A pneumatic gripper has a passage of at least 6 mm through its middle; this tube forms it and keeps the cylinder's air out. Lengths run rearward from the finger faces.

- Rear: a lid bore, 9.5 mm H7, from 28.2 to 35, with an O-ring of 9.5 mm inside diameter just ahead at 27.2. The tube must stay put when a fitting is tightened at the front.
- Middle: a piston with a 9.5 mm bore slides along it. Its seal runs between 19.4 and 22.5, and its back reaches 25.2. Other parts guide the piston.
- Front: a cover with an 8.8 mm hole lies between 0.5 and 2.0. The mouth takes an M7 x 1 fitting and must not pass the finger faces.

Air reaches 6.5 bar outside the tube, at 5 to 90 °C.

The seal needs a smooth, hard track, so the tube is turned from 7075-T6 and hard anodised. One 6.1 mm drilling serves as both passage and core of the M7 thread, which is cut 8 mm deep.

The outside has three diameters. The nose is 8.3 mm, to pass the cover's hole with 0.25 mm a side. The track is 9.3 mm: the piston clears it by 0.1 mm a side, so the tube carries only the seal. That diameter is also larger than the cover's hole, which traps the tube if the press fit ever slips.

The last 9.5 mm are 9.54 to 9.555 mm across, which gives 0.025 to 0.055 mm of interference in the lid. This band starts at 25.5 mm, just behind the piston's reach. Tapers 1.3 mm long at both ends lead the tube through its seals. The weak section is the nose, with 0.65 mm outside the thread.

The part in CadQuery (millimetres):

```python
"""Centre tube."""

import cadquery as cq

EDGE = 0.3
TUBE_PLAY = 0.2  # rim and hub guide the piston; the tube only carries its seal
LEAD_L = 1.3  # lead-in for seals, 19 degrees at the rear and 21 at the front; its mouth clears the fitted ring by 0.1 a side or more
LEAD_W = 0.45
PASSAGE_D = 6.1  # as drilled; it stays clear after anodising and pressing in, and is the core of the thread
TUBE_NOSE_D = 8.3
TUBE_FRONT_Z = 0.8
TUBE_THREAD = 7  # M7 x 1
TUBE_D = 9.5
TUBE_THREAD_L = 8
TUBE_SHOULDER_Z = 2.2
TUBE_END_Z = 35
TUBE_PRESS = 0.04
TUBE_PRESS_L = 9.5

track, press, nose, bore = (TUBE_D - TUBE_PLAY) / 2, (TUBE_D + TUBE_PRESS) / 2, TUBE_NOSE_D / 2, PASSAGE_D / 2

result = (
    cq.Workplane("XZ")
    .polyline([
        (TUBE_THREAD / 2, TUBE_FRONT_Z + EDGE), (TUBE_THREAD / 2 + EDGE, TUBE_FRONT_Z), (nose, TUBE_FRONT_Z),
        (nose, TUBE_SHOULDER_Z), (track, TUBE_SHOULDER_Z + LEAD_L),
        (track, TUBE_END_Z - TUBE_PRESS_L - EDGE), (press, TUBE_END_Z - TUBE_PRESS_L), (press, TUBE_END_Z - LEAD_L),
        (press - LEAD_W, TUBE_END_Z), (bore, TUBE_END_Z), (bore, TUBE_FRONT_Z + TUBE_THREAD_L),
        (TUBE_THREAD / 2, TUBE_FRONT_Z + TUBE_THREAD_L)])
    .close()
    .revolve(360, (0, 0, 0), (0, 1, 0))
)
```
